The last pole of a riveted busbar adapter needs its closing plate, which is also the adapter's right end. The pole's housing ends at x = 25.4 from its left face; the outer face must lie at x = 27, with nothing proud of it. z counts up from the housing's lower edge, y toward the bars.

Three 3 mm rivets end here, at (y, z) = (-1.3, 126), (24.2, 125.4) and (5.2, 4.7). Their tails spread to 4.5 mm and are 0.3 mm thick.

This pole's contact is at the lowest bar. Its springs press on a floor with its underside at z = 0, from y = 0 to 21. The floor's open end sags before the plate goes on, and needs lifting back and holding with about 35 N. There is no room inside that lug for a support; 4 mm is free below. Contact windows at the three upper bars stay unused and must be shut. The foot's raised corner fills the end face in front of y = -38, and above z = 8 it reaches back to y = -28.7. We build 20,000 a year.

The sprung floor decides this plate. With no room inside the lug, I put a shelf under it: 6 mm long, 21 mm wide and 2 mm thick. With 35 N at its tip the root sees 35 x 6 / (21 x 1.95² / 6) = 16 MPa, which PA6-GF30 V0 carries easily. The tip is bevelled by 1.1 mm over 3 mm, so pushing the plate home lifts the floor into line.

The rest is a 1.6 mm injection moulded plate, with its hood, ribs and hooks drawn along x. Counterbores 5.6 mm wide and 0.6 mm deep sink the rivet tails 0.3 mm below the face. The outside has no pilots, as no pole follows.

Ribs about 1.5 mm thick shut the three upper windows. The plate's front edge stops at y = -37.9, which leaves 0.1 mm to the foot's raised corner. Behind that edge the plate is only 7.9 mm high, and passes under the corner with the same 0.1 mm.

CAD program (CadQuery, mm):

```python
"""Cover N."""

import cadquery as cq

POLES, PITCH = 4, 27                            # breaker poles of 1.5 modules, DIN 43880
WALL = 1.5
RIB = 1.2
COVER_T = 1.6
DRAFT, PLAY, FIT, ROOT = 0.5, 0.25, 0.1, 0.6    # FIT: the play of what locates; ROOT: the radius of moulded inside corners
MID, SPLIT = PITCH / 2, PITCH - COVER_T
BAR_PITCH = 40
BAR_W = 12
LEVELS = [i * BAR_PITCH for i in range(POLES)]  # the heights of a lug and its contact count from its level
HEAD = LEVELS[-1]
SEAT_Y, SEAT_TOP, LUG_Y, LUG_TOP = 12, 31, 22.3, 16
BAR_Z, LUG_BOTTOM = SEAT_TOP - BAR_W, SEAT_TOP - BAR_PITCH
RAMP_Y, RAMP_H, WAIST_Y, WAIST_Z = 17, 2.5, 20.4, (2, 7)
HEAD_Y = 28.5
HEAD_CHIN = (21.5, 112.6)
RIM_Y, UPPER_RIM_Y, RIM_TOP, RIB_PROUD = -1.5, -0.6, 108.5, 0.7
EAR_TOP = 11.2
COVER_EAR = 5
TOWER_W, TOWER_Y, TOWER_BACK, TOWER_Z, TOWER_TOP, TOWER_R = 13.5, -7.2, 1.8, 119.3, 151.2, 2.5
TOWER_SLOPE = [(SEAT_Y, 142.2), (6, 145), (1.2, 147.8)]
TOWER_PIP = [(1.2, 149), (-1.8, 150.4), (-2.3, 153.6), (-4, 153.6), (-4, TOWER_TOP)]
HOOD_X, HOOD_Y, HOOD_Z, HOOD_TOP, HOOD_BROW = 14.2, -25, 122.3, 131, (-22.4, 129.8)
PIVOT, HEAD_RIVET, FOOT_RIVET = (-1.3, 126), (24.2, 125.4), (5.2, 4.7)
RIVETS = [PIVOT, HEAD_RIVET, FOOT_RIVET]
BORE_D = 5.6
RIVET_HOLE = 3.6
SLEEVE_D = 5.6
COVER_BORE = 0.6
SNAP_X, SNAP_Z, SNAP_NOSE = 15, (-4.8, -1.3), 2.5                   # the cover's hooks in the middle lugs
SHELF_Y, SHELF_L, SHELF_T, SHELF_LEAD = (0, 21), 6, 2, 1.1          # the neutral cover's shelf under the lowest lug
STRIP_T = 2.66
BLADE_W = 8
RUN_W = 13
RUN_Y = 3.2
BEND_R = 2.2
STRIP_PLAY = 0.4
EDGE_X = MID + BLADE_W / 2
FINGER_T = 3.04
FINGER_PITCH = 4.8
KNUCKLE = (RUN_Y + STRIP_T + BEND_R, 16.1)
CONTACT_X = EDGE_X - RUN_W / 2
LIP_Y = 19.5
LIP_Z = LUG_TOP - WALL
WINDOW_HALF = FINGER_PITCH + FINGER_T / 2 + PLAY
CARRIER_R = 3.2
CARRIER_HALF, ANVIL_TOP = FINGER_PITCH + CARRIER_R + 2 * FIT, KNUCKLE[1] + BEND_R + STRIP_T + STRIP_PLAY
CAP_X, CAP_Z, ROOF_Z = CONTACT_X + CARRIER_HALF, HOOD_TOP - WALL, HEAD + ANVIL_TOP + RIB    # the top contact's walls end in the cover's cap
BARB = 0.7
FOOT_BACK = -13
FOOT_H = 8
TURRET_BACK = -38
KEY_Y, KEY_W, KEY_Z = (-34.5, -19), 4, (1.4, 3.1)


def outline(*corners):
    """A polygon; a third number rounds its corner."""
    points = [c[:2] for c in corners]
    shape = cq.Sketch().polygon([*points, points[0]])
    for u, v, radius in (c for c in corners if len(c) == 3):
        shape = shape.vertices(cq.selectors.NearestToPointSelector((u, v, 0))).fillet(radius).reset()
    return shape


def span(u0, u1, v0, v1, *radius):
    return outline((u0, v0, *radius), (u1, v0, *radius), (u1, v1, *radius), (u0, v1, *radius))


def sideways(x0, x1, *sketches, taper=DRAFT):
    """Prisms that have their full size at x0 and narrow by the draft."""
    return cq.Workplane("YZ", origin=(x0, 0, 0)).placeSketch(*sketches).extrude(x1 - x0, taper=taper)


def bores(x0, x1, d):
    return cq.Workplane("YZ", origin=(x0, 0, 0)).pushPoints(RIVETS).circle(d / 2).extrude(x1 - x0, taper=DRAFT)


def back_profile():
    """The back of a pole from its foot to its head: three bar seats between lugs with a lead-in underneath."""
    corners = [(LUG_Y, 0), (LUG_Y, LUG_TOP, 1), (SEAT_Y, LUG_TOP, ROOT)]
    low, high = WAIST_Z
    lug = [(SEAT_Y, LUG_BOTTOM), (RAMP_Y, LUG_BOTTOM), (LUG_Y, LUG_BOTTOM + RAMP_H, 1.5), (LUG_Y, low - 0.7), (WAIST_Y, low),
           (WAIST_Y, high), (LUG_Y, high + 0.7), (LUG_Y, LUG_TOP, 1.5), (SEAT_Y, LUG_TOP, ROOT)]
    for level in LEVELS[1:-1]:
        corners += [(y, z + level, *r) for y, z, *r in lug]
    return corners + [(SEAT_Y, HEAD + LUG_BOTTOM), (RAMP_Y, HEAD + LUG_BOTTOM), (*HEAD_CHIN, 4), (HEAD_Y, HOOD_Z, 3)]


def hood_room():
    back, (brow_y, brow_z) = PIVOT[0] - SLEEVE_D / 2 - PLAY, HOOD_BROW
    return sideways(HOOD_X, SPLIT, outline((HOOD_Y + 2, HOOD_Z + WALL, ROOT), (back, HOOD_Z + WALL, ROOT),
                                           (back, CAP_Z - PLAY, ROOT), (brow_y + 1, brow_z - WALL, ROOT)))


def keys(end):
    return sideways(SPLIT, end, *[span(y, y + KEY_W, *KEY_Z, ROOT) for y in KEY_Y])


def cap_room():
    return sideways(TOWER_W, CAP_X, span(TOWER_BACK - PLAY, RAMP_Y, CAP_Z, ROOF_Z + PLAY))


def snap_reliefs():
    # Behind each hook's barb, out through the plate's edge
    return sideways(PITCH, SNAP_X, *[span(LUG_Y - WALL - PLAY, HEAD_Y, z + SNAP_Z[0] - PLAY, z + SNAP_Z[1] + PLAY) for z in LEVELS[1:-1]])


def snap_hooks():
    back, tip = LUG_Y - WALL - PLAY, SNAP_X - SNAP_NOSE
    front, barb = back - RIB, back + BARB + FIT
    hooks = sideways(SPLIT, tip, *[span(front, barb, z + SNAP_Z[0], z + SNAP_Z[1]) for z in LEVELS[1:-1]])
    nose = cq.Workplane("XY").polyline([(tip, back - FIT), (SNAP_X - 0.5, barb), (tip, barb)]).close().extrude(HEAD)
    return hooks.cut(nose)


def cover_ribs():
    # They keep carrier and fingers in place, and shut the three windows that this pole doesn't use
    # The first three are for the conductor of a higher contact, and hold nothing here
    inner, shut, sill = SEAT_Y - WALL, CONTACT_X - WINDOW_HALF + PLAY, LUG_BOTTOM + WALL + FIT / 2
    ribs = sideways(SPLIT, EDGE_X + PLAY, *[span(RUN_Y, RUN_Y + WALL, z - 2, z + WALL + 2) for z in LEVELS[1:]])
    ribs = ribs.union(sideways(SPLIT, CAP_X, span(inner, SEAT_Y + PLAY, 2, LUG_TOP)))
    for z in LEVELS:
        end = shut if z else CONTACT_X + WINDOW_HALF
        ribs = ribs.union(sideways(SPLIT, end, span(inner, LIP_Y - PLAY if z else RAMP_Y, z + LIP_Z, z + LUG_TOP)))
        if z:
            ribs = ribs.union(sideways(CAP_X if z == HEAD else SPLIT, end, span(inner, SEAT_Y - FIT, z + LIP_Z + PLAY, z + BAR_Z)))
    # A spigot in each lug but the lowest locates the cover; no springs press on those lugs in this pole
    spigots = sideways(SPLIT, SPLIT - KEY_W, *[span(SEAT_Y + FIT, RAMP_Y, z + sill, z - FIT / 2, ROOT) for z in LEVELS[1:]])
    hollows = sideways(SPLIT, SPLIT - KEY_W, *[span(SEAT_Y + FIT + RIB, LUG_Y, z + sill + RIB, z - RIB, ROOT) for z in LEVELS[1:]],
                       taper=-DRAFT)
    return ribs.union(spigots.cut(hollows))


def cover_shelf():
    # The lowest lug has no spigot: this lifts the floor of the neutral contact's springs with its lead-in and carries its open end
    tip = SPLIT - SHELF_L
    lead = cq.Workplane("XZ").polyline([(tip, 0), (tip, -SHELF_LEAD), (tip + SHELF_L / 2, 0)]).close().extrude(-LUG_Y)
    return (
        sideways(SPLIT, PITCH, span(*SHELF_Y, -SHELF_T, WALL))
        .union(sideways(SPLIT, tip, span(*SHELF_Y, -SHELF_T, -FIT / 2)))
        .cut(lead)
    )


inner, rib_y, upper_y, back = SEAT_Y - WALL, RIM_Y - RIB_PROUD, UPPER_RIM_Y - RIB_PROUD, TOWER_BACK - PLAY
lid_z, deck, strip, notch = CAP_Z + PLAY, HOOD_TOP - WALL / 2, FOOT_H - 0.1, HEAD + LUG_TOP
nose, cap_top = TURRET_BACK + FIT, ROOF_Z + PLAY + RIB

plate = outline(
    (nose, 0), *back_profile(), (HEAD_Y, notch, 1), (inner, notch), (inner, deck), (upper_y, deck), (upper_y, RIM_TOP + 1), (rib_y, RIM_TOP),
    (rib_y, EAR_TOP + 1, 3), (FOOT_BACK, FOOT_H + 1.5), (FOOT_BACK - 0.5, EAR_TOP, 0.8), (FOOT_BACK - COVER_EAR, EAR_TOP, 1.5),
    (FOOT_BACK - COVER_EAR - 1, strip), (nose, strip))
cover = cq.Workplane("YZ", origin=(SPLIT, 0, 0)).placeSketch(plate).extrude(COVER_T)
cover = (
    cover
    .union(sideways(HOOD_X, PITCH, outline((HOOD_Y, HOOD_Z, 1), (0, HOOD_Z), (back, deck), (back, HOOD_TOP), (*HOOD_BROW, 1))))
    .union(sideways(SPLIT, HOOD_X, span(upper_y, back, TOWER_Z + PLAY, deck)))
    .cut(hood_room())
)

# Lid on the tower; a cap that laps the top contact's walls by 5.7, for creepage; deck and wall beside it
# The lid's two slopes meet in a hollow corner at the bend: each has its own prism, which runs on into the other
bend_z, lid_top, pip_y = TOWER_SLOPE[2][1] - 2 * PLAY, TOWER_TOP - PLAY, TOWER_PIP[-1][0]
lid = sideways(TOWER_W, TOWER_W + WALL, outline((TOWER_Y + PLAY, lid_z), (back, lid_z), (2 * back - pip_y, 2 * bend_z - lid_top),
                                                (pip_y, lid_top), (TOWER_Y + PLAY, lid_top, TOWER_R)))
lid = lid.union(sideways(TOWER_W, TOWER_W + WALL, outline((back, lid_z), (inner, ROOF_Z),
                                                          (back - (inner - back) / 2, bend_z + (bend_z - ROOF_Z) / 2))))
cap = sideways(TOWER_W, CAP_X + RIB, outline((back - RIB, lid_z), (SEAT_Y, lid_z), TOWER_SLOPE[0], (SEAT_Y - 1, cap_top),
                                             (back - RIB, cap_top, RIB)))
cap_deck = (
    cq.Workplane("XZ")
    .polyline([(CAP_X, lid_z), (PITCH, lid_z - 0.1), (PITCH, lid_z + 1), (CAP_X, lid_z + 1.1)])
    .close()
    .extrude(-inner)
)
cover = (
    cover
    .union(lid)
    .union(cap)
    .cut(cap_room())
    .union(cap_deck)
    .union(sideways(CAP_X, PITCH, span(inner - PLAY, SEAT_Y, lid_z, notch + PLAY)))
    .union(sideways(SPLIT, CAP_X, span(inner, SEAT_Y + PLAY, lid_z - FIT, notch)))     # inside the plate, the wall drafts toward the core
)

cover = (
    cover
    .union(cover_ribs())
    .union(snap_hooks())
    .union(keys(SPLIT - 2 * WALL))      # two keys carry the foot
    .cut(snap_reliefs())
    .union(cover_shelf())
    .cut(bores(TOWER_W, PITCH, RIVET_HOLE))
    .cut(bores(PITCH, PITCH - COVER_BORE, BORE_D))
)

result = cover
```
